We need the elbow end of a robot's forearm. Datum: elbow axis (z) at the forearm's middle plane, x along the forearm.

- Journal below: 75 mm spigot, end face at z = -27, eight M10 screws on 55 from 22.5°, dowel at x = -31. Heads bear on a steel ring 74 across.
- Crank round the journal: hub 108 across, top at z = -28. Its bearing's inner ring ends at z = -30 and needs 0.2 end play.
- Forearm tube at x = 115: flange 114, spigot 74, eight M6 on 100 from 22.5°, one dowel at y = 50.
- A 23 mm harness enters from above on the elbow axis, through a cover at z = 40, and goes on into the tube.
- Stops: at each end of the swing a face on the elbow housing comes to 31.8 from your centre line, at x = 90, z = -94. Fit bought buffers, 30 across and 15 long with M8 studs, and leave 0.8. Blow 17 kN. Crank and rods sweep everything behind.
- Mastering: at the lower end of the swing a 6 mm gauge pin comes up through the housing's floor, which lies at z = -112, on your centre line at x = 82. Give it a reamed hole, 10 deep.

300 a year; weight matters.

The root turns the load path from the elbow axis into the forearm and has to be hollow for the harness. That calls for a cored sand casting; A356 keeps it light, quenched and aged to T6, since as cast it would yield in the blow below.

A 12 mm web takes the eight M10 screws. Above it the 76 mm mouth admits the steel ring and the harness. Three ears on the mouth's rim hold the cover. Below, an 82 mm boss ends at z = -29.8, which gives the bearing its 0.2. Round the boss the face is cut back to z = -26, 2 clear of the crank.

For the stops, a finger reaches down at x = 90 to z = -110, in front, where nothing sweeps. Its buffer seats are 32 apart, since 31.8 - 0.8 - 15 = 16. It grows from 32 × 35 at the tip to 38 × 48 at z = -20. I estimate 140 MPa in a full blow against a yield of 170, so this is the spot to test first.

The model, in build123d:

```python
"""Forearm root."""

import math
from collections import namedtuple
from functools import cache
from build123d import *

ARM_V = -103
FOREARM_V = 25
ROD_V = -44
PITCH = {3: 0.5, 4: 0.7, 5: 0.8, 6: 1, 8: 1.25, 10: 1.5, 12: 1.75, 32: 1.5}
TAP_DRILL = {3: 2.5, 4: 3.3, 5: 4.2, 6: 5, 8: 6.8, 10: 8.5, 12: 10.2, 32: 30.5}
CLEARANCE = {3: 3.4, 4: 4.5, 5: 5.5, 6: 6.6, 8: 9, 10: 11}
POINT = 140  # drill point
LEAD_IN = 0.5
EDGE_BREAK = 0.5
PORT_D, PORT_PITCH = 10, 1  # grease ports for DIN 908 plugs
DOWEL_D, DOWEL_L = 6, 16
ZERO_PIN = 6  # the gauge pin that is put through a joint to master it
END_PLAY = 0.2  # of a pair of deep groove bearings between two shoulders
TIGHT = 0.02  # interference of dowels and of a bearing's tight ring; a dowel's sliding hole is as much over
DRAFT, STOCK = 1.5, 2.5  # sand castings
Ring = namedtuple("Ring", "bore outer width")  # a bearing or a lip seal
Bolts = namedtuple("Bolts", "size across angles")  # screws on a bolt circle
Recess = namedtuple("Recess", "on d depth over fit boss spots", defaults=(0, 0, False, 0, ((0, 0),)))  # round cut: depth under its plane, and over it
Window = namedtuple("Window", "on w h r depth over", defaults=(0,))  # cut with four round corners
Holes = namedtuple("Holes", "on spots kind size depth over", defaults=(0,))
Rim = namedtuple("Rim", "on d")  # the broken edge of a round face
Arris = namedtuple("Arris", "on long")  # a straight broken edge, on its plane's x axis


def evenly(count, start=0):
    return tuple(start + 360 * k / count for k in range(count))


def polar(radius, angle):
    return radius * math.cos(math.radians(angle)), radius * math.sin(math.radians(angle))


def spots(circle):
    return tuple(polar(circle.across / 2, angle) for angle in circle.angles)


def top(z, x=0, y=0):
    return Plane((x, y, z), (1, 0, 0), (0, 0, 1))


def bottom(z, x=0, y=0):
    return Plane((x, y, z), (1, 0, 0), (0, 0, -1))


def near(y, x=0, z=0):
    return Plane((x, y, z), (1, 0, 0), (0, -1, 0))


def far(y, x=0, z=0):
    return Plane((x, y, z), (1, 0, 0), (0, 1, 0))


def end(x, way, y=0, z=0):
    return Plane((x, y, z), (0, 1, 0), (way, 0, 0))


Wave = namedtuple("Wave", "outer pilot output flange back spline cam case_screws out_screws ratio")
ELBOW_GEAR = Wave(138, 113, 86, (25, 37), 57, 81, 14, Bolts(6, 125, evenly(12, 15)), Bolts(10, 55, evenly(8, 22.5)), 160)  # size 32
Buffer = namedtuple("Buffer", "d long stud stud_long")  # polyurethane on a steel foot
ELBOW_BUFFER = Buffer(30, 15, 8, 10)
FINGER_AT, FINGER_W, ELBOW_BUFFER_Z = 90, 32, -94  # from the elbow's axis, between the buffers' seats, and their height in the root
FINGER_ROWS = ((-20, 38, 48), (-110, 32, 35))  # height in the root, radial, wide
Tube = namedtuple("Tube", "start length flange thick neck swell wall pilot flute screws")  # flute: radius and depth
FORE_TUBE = Tube(115, 420, 114, 10, 79, 88, 6.5, 74, (26, 3), Bolts(6, 100, evenly(8, 22.5)))
SPIGOT = 3
ELBOW_FACE = 33
ELBOW_ZERO = 82  # from the axis: the gauge pin's hole in the finger's end, which meets the one in the elbow housing's floor at the lower end of the swing
ELBOW_V = ARM_V + ELBOW_FACE + ELBOW_GEAR.flange[1]  # the reducer's output face
ROOT_ROWS = [(FORE_TUBE.start, 57, -57, 57, 0, 0), (97, 56, -56, 56, 0, 0), (60, 48, -41, 45, 0.3, 0.3), (30, 46, -36, 38, 0.7, 0.7), (0, 46, -36, 36, 0.8, 0.9)]
ROOT_ROOM = [(FORE_TUBE.start + 1, 33, -33, 33, 0, 0), (97, 35, -34, 35, 0, 0), (60, 38, -19, 34, 0.4, 0.3), (30, 36, -12.5, 24, 0.8, 0.6), (0, 35, -12.5, 22, 0.9, 0.7)]
ROOT_MOUTH, ROOT_WEB, ROOT_BOSS = 76, 12, 82
ROOT_RIM = 88
ROOT_RIM_Z = 40
ROOT_EAR = 14
ROOT_COVER_SCREWS = Bolts(5, 88, evenly(3, 60))
PIN_COLLAR_T = 5
ROD_END_B = 16
PIN_SEAT = ROD_END_B / 2 + PIN_COLLAR_T  # from the rod's middle to the face that carries its pin
CRANK_V = ROD_V + PIN_SEAT
CRANK_HUB = 108
CRANK_BEARING, CRANK_SUNK, CRANK_RIB = Ring(75, 95, 10), 2, 4  # a bearing on each side of a rib
JOURNAL_DOWEL = 31
JOURNAL_STEP = CRANK_V + CRANK_SUNK - ELBOW_V
JOURNAL_L = JOURNAL_STEP + 2 * CRANK_BEARING.width + CRANK_RIB + SPIGOT
ROOT_FLOOR = ELBOW_V + JOURNAL_L - FOREARM_V


def turned(outline, axis=Axis.Z):
    """A solid of revolution from (radius, height) corners."""
    with BuildPart() as solid:
        with BuildSketch(Plane.XZ):
            Polygon(*outline, align=None)
        revolve(axis=axis)
    return solid.part


def drill_depth(holes):
    """How far a hole has its drill's full diameter."""
    return holes.depth + {"tap": 2.5 * PITCH.get(holes.size, 0), "blind port": 3 * PORT_PITCH, "ream": 1.5}.get(holes.kind, 0)


def point(d):
    return d / 2 / math.tan(math.radians(POINT / 2))


def cutter(feature):
    """What one spot of a machined feature takes away. Threads are plain, at the major diameter."""
    if isinstance(feature, Arris):
        with BuildPart() as vee:
            with BuildSketch(Plane.YZ):
                Polygon((0, -EDGE_BREAK), (2 * EDGE_BREAK, EDGE_BREAK), (-2 * EDGE_BREAK, EDGE_BREAK), align=None)
            extrude(amount=feature.long / 2, both=True)
        return vee.part
    if isinstance(feature, Rim):
        r = feature.d / 2
        return turned([(r - 2 * EDGE_BREAK, EDGE_BREAK), (r + EDGE_BREAK, -2 * EDGE_BREAK), (r + EDGE_BREAK, EDGE_BREAK)])
    over, deep = feature.over, -feature.depth
    if isinstance(feature, Window):
        with BuildPart() as window:
            with BuildSketch(top(deep)):
                if 2 * feature.r < feature.h:
                    RectangleRounded(feature.w, feature.h, feature.r)
                else:
                    SlotOverall(feature.w, feature.h)
            extrude(amount=over - deep)
        return window.part
    if isinstance(feature, Recess):
        r, inner = feature.d / 2, feature.boss / 2
        mouth = [(r, -LEAD_IN), (r + LEAD_IN, 0)] if feature.fit and not over else [(r, over)]
        return turned([(inner, deep), (r, deep), *mouth, (inner, over)])
    r = (CLEARANCE[feature.size] if feature.kind == "clear" else feature.size) / 2
    floor = [(0, deep), (r, deep)]
    if feature.kind in ("tap", "blind port", "ream"):
        drill, reach = {"tap": TAP_DRILL.get(feature.size), "blind port": PORT_D - PORT_PITCH, "ream": round(feature.size) - 0.2}[feature.kind], -drill_depth(feature)
        floor = [(0, reach - point(drill)), (drill / 2, reach), (drill / 2, deep), (r, deep)]
    if feature.kind == "drill":
        floor = [(0, deep - point(feature.size)), (r, deep)]
    return turned([*floor, (r, over), (0, over)])


def places(feature):
    return [feature.on.location * Pos(x, y) for x, y in getattr(feature, "spots", ((0, 0),))]


def machine(features):
    """Cuts recesses, windows and holes out of the part that is being built."""
    for feature in features.values():
        tool = cutter(feature)
        add([place * tool for place in places(feature)], mode=Mode.SUBTRACT)


def tapped(on, circle, depth):
    return Holes(on, spots(circle), "tap", circle.size, depth)


def dowelled(on, *at, slides=False):
    return Holes(on, at, "ream", DOWEL_D + (TIGHT if slides else -TIGHT), DOWEL_L / 2 + 1)


def zero_hole(on, spot, depth, kind="ream through", over=0):
    return Holes(on, (spot,), kind, ZERO_PIN, depth, over)


def quarter(x, half, high, square, side):
    """A quarter of a limb's section, from its widest line to its crown: round at square = 0, and drafted as it gets squarer."""
    a, b, c = (v + (1 - v) * square for v in (0.3314, 0.6314, 0.8657))
    lean = math.tan(math.radians(DRAFT + 0.5)) * abs(high) * min(1, 3 * square)
    return Edge.make_bezier(*[(x, side * p * (half - lean * q), high * q) for p, q in ((1, 0), (1, a), (c, b), (b, c), (a, 1), (0, 1))])


def eased(rows, count=13):
    """Rows at even steps, on curves that pass through the given ones, never overshoot them and end level."""
    rates = [[(v - u) / (b[0] - a[0]) for u, v in zip(a, b)] for a, b in zip(rows, rows[1:])]
    level = [1] + [0] * 5
    slopes = [level, *([2 * p * q / (p + q) if p * q > 0 else 0 for p, q in zip(a, b)] for a, b in zip(rates, rates[1:])), level]
    for i in range(count):
        x = rows[0][0] * (1 - i / (count - 1))
        k = max(k for k in range(len(rows) - 1) if abs(rows[k][0]) >= abs(x))
        h = rows[k + 1][0] - rows[k][0]
        t = (x - rows[k][0]) / h
        yield [(1 + 2 * t) * (1 - t) ** 2 * a + t * (1 - t) ** 2 * h * p + t * t * (3 - 2 * t) * b + t * t * (t - 1) * h * q for a, b, p, q in zip(rows[k], rows[k + 1], slopes[k], slopes[k + 1])]


def limb(rows):
    """A casting's skin: lofted along x through its rows, and closed at x = 0 by half a turn of the last one about z."""
    sections = [Wire([quarter(x, half, high, square, side) for high, square, side in ((up, above, 1), (up, above, -1), (down, below, -1), (down, below, 1))]) for x, half, down, up, below, above in eased(rows)]
    neck = [face for face in Solid.make_loft(sections).faces() if face.bounding_box().size.X > 1 or abs(face.center().X) > 1]
    _, half, down, up, below, above = rows[-1]
    side = math.copysign(1, rows[0][0])
    barrel = [Face.revolve(quarter(0, half, high, square, side), 180, Axis.Z) for high, square in ((down, below), (up, above))]
    return Solid(Shell(neck + barrel)).fix()


def collar_cuts(face, tube):
    """Where a tube is bolted on."""
    return {
        "tube pilot": Recess(face, tube.pilot, SPIGOT + 0.5, fit=True),
        "tube screws": tapped(face, tube.screws, 2 * tube.screws.size),
        "tube dowel": dowelled(face, (tube.screws.across / 2, 0)),
        "collar's edge": Rim(face, tube.flange),
    }


def root_rim_outline(more=0):
    """The rim round the root's mouth, with an ear at each screw: as its cover has it, or so much larger."""
    with BuildSketch() as outline:
        Circle(ROOT_RIM / 2 + more)
        with Locations(*spots(ROOT_COVER_SCREWS)):
            Circle(ROOT_EAR / 2 + more)
        fillet([v for v in outline.vertices() if abs(math.hypot(v.X, v.Y) - ROOT_RIM / 2 - more) < 0.01 and abs(v.Y) > 1], 4)
    return outline.sketch


@cache
def root_skin():
    with BuildPart() as skin:
        add(limb(ROOT_ROWS))
        for z, radial, wide in FINGER_ROWS:
            with BuildSketch(top(z, FINGER_AT)):
                RectangleRounded(radial, wide, 4)
        loft()
        extrude(root_rim_outline(1), amount=ROOT_RIM_Z + STOCK, taper=DRAFT)
    return skin.part


@cache
def root_room():
    with BuildPart() as room:
        add(limb(ROOT_ROOM))
        with BuildSketch(top(0)):
            Circle(ROOT_MOUTH / 2 - 5)
        extrude(amount=60, taper=DRAFT)
    return room.part


ROOT_FACE = bottom(ROOT_FLOOR - SPIGOT + END_PLAY)  # stops short of the crank's bearings, so that the screws clamp the journal
FINGER_SEATS = {"lower": far(FINGER_W / 2, FINGER_AT, ELBOW_BUFFER_Z), "upper": near(-FINGER_W / 2, FINGER_AT, ELBOW_BUFFER_Z)}
ROOT_CUTS = {
    "boss face": Recess(ROOT_FACE, CRANK_HUB + 4, over=13),
    "crank relief": Recess(ROOT_FACE, CRANK_HUB + 6, CRANK_SUNK + 2 - END_PLAY, 13, boss=ROOT_BOSS),
    "journal pilot": Recess(ROOT_FACE, CRANK_BEARING.bore, SPIGOT - END_PLAY, fit=True),
    "reducer screws": Holes(bottom(ROOT_FLOOR), spots(ELBOW_GEAR.out_screws), "clear", ELBOW_GEAR.out_screws.size, ROOT_WEB),
    "journal dowel": Holes(bottom(ROOT_FLOOR), ((-JOURNAL_DOWEL, 0),), "ream through", DOWEL_D + TIGHT, ROOT_WEB),
    "zero hole": zero_hole(bottom(FINGER_ROWS[-1][0]), (ELBOW_ZERO, 0), 10, "ream"),
    **{f"{name} buffer seat": Recess(seat, ELBOW_BUFFER.d + 16, over=6) for name, seat in FINGER_SEATS.items()},
    **{f"{name} buffer thread": Holes(seat, ((0, 0),), "tap", ELBOW_BUFFER.stud, ELBOW_BUFFER.stud_long + 1) for name, seat in FINGER_SEATS.items()},
    "cover face": Recess(top(ROOT_RIM_Z), ROOT_COVER_SCREWS.across + ROOT_EAR + 3, over=STOCK + 2),
    "cover screws": tapped(top(ROOT_RIM_Z), ROOT_COVER_SCREWS, 10.5),
    "mouth and screw seat": Recess(top(ROOT_FLOOR + ROOT_WEB), ROOT_MOUTH, over=62),
    **collar_cuts(end(FORE_TUBE.start, 1), FORE_TUBE),
}

with BuildPart() as root:
    add(root_skin())
    add(root_room(), mode=Mode.SUBTRACT)
    machine(ROOT_CUTS)

result = root.part
```
